- Mounts a robot arm on a deck or pedestal, and takes up to 260 N m in any direction, when a joint's brake catches at speed.
- Datum: deck surface, arm axis.
- Below: four M8 × 25 screws at 45° on a 132 mm circle, through a 6 mm deck into 15 mm of steel. Two 8 mm dowels stand at x ±66, up to 8 mm high.
- Above: the first joint's seam lies at z 24.7. Its spigot, 105.9 mm across, reaches 10.5 mm down and has eight M4 radial threads 5.5 mm below the seam. An 11 mm rubber band on a 114 mm seat seals it and stands 1 mm proud of the joint's 116 mm neck.
- Inside: a cable coupler and a slack loop need 90 mm across.
- A 6 mm cable enters at −95°, z 6, in a bush for a 9 mm hole.
- Oily workshop; 200 a year.

Only 24.7 mm lies between deck and seam, so flange and socket have to share it. I turn both from one thick tube of 6061-T6 and anodise it.

The flange is 149 mm across and 12 mm thick. Its bolt seats are milled down to 7 mm in scallops that are open to the rim. The M8 screws then reach 12 mm into the steel. Even one bolt against its opposite would carry only 260 / 0.132 = 2.0 kN.

One dowel sits in a round hole. The other has a slot 1 mm longer than wide, so it sets the angle without fighting the first.

The 106 mm socket has a 4 mm wall, enough for countersunk M4 heads under the band; 260 N m stresses it to about 7 MPa before the screw holes are taken off. Below it a 96 mm bore gives the cable its room.

The part in OpenSCAD (millimetres):

```openscad
/* Foot. */

$fn = 96;
eps = 0.01;

CLEAR = 4.5;  // clearance hole of an M4 screw
SINK = 2.24;  // ISO 10642: head over thread diameter
SLIP = 0.04;
LEAD_IN = 0.5;
DOWEL_SLOT = 1;  // where a pilot or another dowel sets the place, a dowel only clocks: its slot is so much longer than wide
SHOULDER_H = 89.2;

// the large joint
neck = 116;
out = 64.5;
spigot = 106;
band_w = 11;
band_t = 1;
screw = 4;
seam_screws = 8;

FOOT_D = 149;
FOOT_H = SHOULDER_H - out;
FOOT_FLANGE = 12;
FOOT_SEAT = 7;
FOOT_BORE = 96;
FOOT_PCD = 132;
FOOT_HOLE = 8.5;
FOOT_SPOT = 16;
FOOT_DOWEL = 8;
FOOT_LEAD_ANGLE = -95;
FOOT_LEAD_Z = 6;
FOOT_LEAD_D = 9;

bed = FOOT_H - band_w;
seam_d = neck - 2 * band_t;

// A turned outline as [radius, z] points; a third number on a corner is its chamfer.
function chamfered(corners) = [
    for (k = [0 : len(corners) - 1])
        let (n = len(corners), corner = corners[k], p = [corner[0], corner[1]])
        each (len(corner) == 2 ? [p] : [
            for (other = [corners[(k + n - 1) % n], corners[(k + 1) % n]])
                let (way = [other[0], other[1]] - p)
                p + way * corner[2] / norm(way)
        ])
];

// Places on a cylinder, their z pointing outward.
module radial(d, z, angles) {
    for (a = angles)
        rotate([0, 0, a]) translate([d / 2, 0, z]) rotate([0, 90, 0]) children();
}

// A slot along x.
module slot(length, d) {
    hull()
        for (x = [-length / 2, length / 2])
            translate([x, 0]) circle(d = d);
}

// The room of a countersunk screw, below z = 0.
module sunk_hole(m, depth) {
    rotate_extrude()
        polygon([
            [0, 0.5],
            [(SINK * m + 1) / 2, 0.5],
            [CLEAR / 2, (CLEAR - SINK * m) / 2],
            [CLEAR / 2, -depth],
            [0, -depth]
        ]);
}

module foot_outline() {
    polygon(chamfered([
        [FOOT_BORE / 2, 0, LEAD_IN],
        [FOOT_D / 2, 0, LEAD_IN],
        [FOOT_D / 2, FOOT_FLANGE, 1],
        [neck / 2, bed],
        [seam_d / 2, bed],
        [seam_d / 2, FOOT_H],
        [spigot / 2, FOOT_H, LEAD_IN],
        [spigot / 2, bed],
        [FOOT_BORE / 2, bed]
    ]));
}

module foot() {
    difference() {
        rotate_extrude($fn = 360) foot_outline();

        for (a = [45 : 90 : 315]) rotate([0, 0, a]) {
            translate([FOOT_PCD / 2, 0, -eps])
                cylinder(d = FOOT_HOLE, h = FOOT_H + 2 * eps);
            // scallops for the bolt heads
            translate([FOOT_PCD / 2 + 6, 0, FOOT_SEAT])
                linear_extrude(FOOT_H) slot(12, FOOT_SPOT);
        }

        translate([-FOOT_PCD / 2, 0, -eps])
            cylinder(d = FOOT_DOWEL, h = FOOT_H + 2 * eps);
        // It lies along x, and holds the dowel by its flanks alone.
        translate([FOOT_PCD / 2, 0, -eps])
            linear_extrude(FOOT_H + 2 * eps) slot(DOWEL_SLOT, FOOT_DOWEL + SLIP);

        // the radial screws of the seam
        radial(seam_d, FOOT_H - band_w / 2, [for (k = [0 : seam_screws - 1]) (k + 0.5) * 360 / seam_screws])
            sunk_hole(screw, 6);

        radial(FOOT_D, FOOT_LEAD_Z, [FOOT_LEAD_ANGLE])
            translate([0, 0, -30]) cylinder(d = FOOT_LEAD_D, h = 30 + 1);
    }
}

foot();
```
